A direct-drive propeller motor turns on two 6002 ball bearings (15 × 32 × 9 mm). Their outer rings are bonded into one bore, and a sleeve holds them exactly 21.0 mm apart. The part wanted sits between the inner rings.

- It slides over a 15 mm shaft and turns with it at up to 3,200 rpm.
- An M6 screw in the shaft's end clamps both inner rings and this part against a shoulder, with up to 6 kN.
- The bearing pair has about 0.1 mm of end play, which must be gone after clamping.
- The inner rings' faces reach out to 20.4 mm diameter. The outer sleeve has a 28 mm bore.
- 200 pieces a year.

What matters here is the length. The outer rings stand 21.0 mm apart, so I make this spacer 20.9 mm long. When the screw clamps the stack, the inner rings move 0.1 mm closer than the outer ones and the end play is taken up. Length and parallel faces therefore need care; the rest is easy turning.

The bore is 15.1 mm, to slide over the shaft. The outside is 19 mm, so the spacer bears only on the inner rings and stays 4.5 mm clear of the outer sleeve.

A 0.3 mm chamfer outside leaves about 87 mm² of end face. At 6 kN that is 69 MPa, which 7075 carries with a wide margin. The spacer does give elastically, though: 57 MPa in its full section of 104 mm² shortens it by about 0.017 mm. The inner rings then close up by about 0.117 mm in all, which takes up the 0.1 mm of end play and leaves a light preload, so I keep the 20.9 mm.

The model, in build123d:

```python
"""Inner spacer."""

import math
from functools import cache
from build123d import *

LEAD_IN = 0.5
BEARING, BEARING_Z = (15, 32, 9), (28, 58)  # 6002


def outline(points):
    """The face inside corners (x, y) or (x, y, radius)."""
    spots, runs = [Vector(p[0], p[1]) for p in points], []
    for k, p in enumerate(spots):
        r = points[k][2] if len(points[k]) > 2 else 0
        a, b = (spots[k - 1] - p).normalized(), (spots[(k + 1) % len(spots)] - p).normalized()
        half = math.radians(a.get_angle(b)) / 2
        runs.append((p + a * (r / math.tan(half)), p + (a + b).normalized() * (r / math.sin(half) - r), p + b * (r / math.tan(half))) if r else (p,))
    edges = []
    for run, after in zip(runs, runs[1:] + runs[:1]):
        if len(run) == 3:
            edges.append(Edge.make_three_point_arc(*run))
        if (after[0] - run[-1]).length > 1e-6:
            edges.append(Edge.make_line(run[-1], after[0]))
    face = Face(Wire(edges))
    return face if face.normal_at().Z > 0 else -face


def turned(points, plane=Plane.XY, mode=Mode.ADD, arc=360):
    """Revolves corners (radius, height) about the plane's normal."""
    revolve(plane * (Plane.XZ * outline(points)), Axis(plane.origin, plane.z_dir), arc, mode=mode)


def shaft_profile(d, low, high, edge=LEAD_IN, bore=0):
    r, b = d / 2, bore / 2
    return [(b, low), (r - edge, low), (r, low + edge), (r, high - edge), (r - edge, high), (b, high)]


BEARING_PRELOAD = 0.1
SPACER_H = BEARING_Z[1] - BEARING_Z[0] - BEARING[2]
INNER_SPACER = shaft_profile(19, 0, SPACER_H - BEARING_PRELOAD, 0.3, 15.1)


@cache
def make_inner_spacer():
    with BuildPart() as spacer:
        turned(INNER_SPACER)
    return spacer.part


result = make_inner_spacer()
```
